This is the hinged inner end of a drone's folding arm. From the vertical 8 mm pivot pin, the arm's axis runs 11 mm to the inner side; a fixed tongue with its washers fills 31 mm of height at the pin, a stop face stands 10 mm behind it, two bushes 30.8 mm high hold a 25 × 22 mm arm tube at 83 and 138 mm, an M4 screw enters the tube's cross pin from above and below at 83 mm, and a latch sits on the inner face with two M3 screws at 46 mm, 9 mm apart. The rotor lifts with 114 N at 476 mm, the arm folds 70 degrees to its outer side, three motor leads pass inside, and 6,000 are needed a year for outdoor use.

A closed section suits an arm that bends and carries cables, so I saw 156 mm of 42 × 35 × 2 mm box in 7075. Its 31 mm inside height slides straight over the tongue's washers.

At the pivot the load is 114 N × 0.476 m = 54 N m. The upper and lower walls are 33 mm apart, so each pulls or pushes on the pin with 1.6 kN. On an 8 mm pin in a 2 mm wall that is about 100 MPa, which 7075 bears easily. The pivot is reamed through both walls in one pass to keep it square.

The mill rounds the corner at the pivot to 10 mm, so it can turn past the stop face. It also opens the outer wall there, because the fixed tongue swings out through that side as the arm folds. The sawn end face is the stop for the open arm. The inner wall is cut away over the last 46 mm.

CAD program (build123d, mm):

```python
"""Arm sleeve. x runs outward along the arm's axis and y to its outer side; the pivot pin stands at x = 30, y = 11."""

from build123d import *

CLEAR = {3: 3.4, 4: 4.5, 5: 5.5}
SLEEVE_W, SLEEVE_H, SLEEVE_T, SLEEVE_END, FORK_U = 42, 35, 2, 176, 130
PIVOT_U, PIVOT_V, PIVOT_D, KNUCKLE_R = 30, 11, 8, 10
SHOULDER_U = PIVOT_U - KNUCKLE_R
LATCH_SCREW_U = 76
LATCH_SCREW_W = 4.5
LATCH_SCREWS = [(LATCH_SCREW_U, w) for w in (-LATCH_SCREW_W, LATCH_SCREW_W)]
TUBE_PIN_U = 113
ADD = Mode.ADD
CUT = Mode.SUBTRACT
STANDING = (Align.CENTER, Align.CENTER, Align.MIN)


def disc(d, z0, z1, at=((0, 0),), mode=ADD):
    with Locations(*[(x, y, z0) for x, y in at]):
        Cylinder(d / 2, z1 - z0, align=STANDING, mode=mode)


def rod(d, at, along, length, mode=ADD):
    with Locations(Plane(at, z_dir=along)):
        Cylinder(d / 2, length, align=STANDING, mode=mode)


def outline(points, plane=Plane.XY, r=0):
    with BuildSketch(plane) as sketch:
        with BuildLine():
            Polyline(*points, close=True)
        make_face()
        if r:
            fillet(sketch.vertices(), r)
    return sketch.sketch


def box_tube(w, h, wall, plane, length):
    with BuildSketch(plane) as section:
        RectangleRounded(w, h, wall)
        Rectangle(w - 2 * wall, h - 2 * wall, mode=CUT)
    extrude(section.sketch, length)


SLEEVE_WINDOWS = [(1, SHOULDER_U - 10, PIVOT_U + KNUCKLE_R + 2), (-1, FORK_U, SLEEVE_END + 10)]  # side, from, to
WINDOW_R = 3.5

inside = SLEEVE_H / 2 - SLEEVE_T
with BuildPart() as sleeve:
    box_tube(SLEEVE_W, SLEEVE_H, SLEEVE_T, Plane.YZ.offset(SHOULDER_U), SLEEVE_END - SHOULDER_U)
    with BuildSketch():  # the knuckle
        with Locations((PIVOT_U, PIVOT_V)):
            Rectangle(2 * KNUCKLE_R, 2 * KNUCKLE_R, align=(Align.MAX, Align.MIN))
            Circle(KNUCKLE_R, mode=CUT)
    extrude(amount=SLEEVE_H, both=True, mode=CUT)
    for side, u0, u1 in SLEEVE_WINDOWS:
        window = outline([(u0, -inside), (u1, -inside), (u1, inside), (u0, inside)], Plane.XZ, WINDOW_R)
        extrude(window, SLEEVE_W, dir=(0, side, 0), mode=CUT)
    disc(PIVOT_D, -SLEEVE_H, SLEEVE_H, [(PIVOT_U, PIVOT_V)], CUT)
    disc(CLEAR[4], -SLEEVE_H, SLEEVE_H, [(TUBE_PIN_U, 0)], CUT)
    for u, w in LATCH_SCREWS:
        rod(CLEAR[3], (u, 0, w), (0, -1, 0), SLEEVE_W, CUT)

result = sleeve.part
```
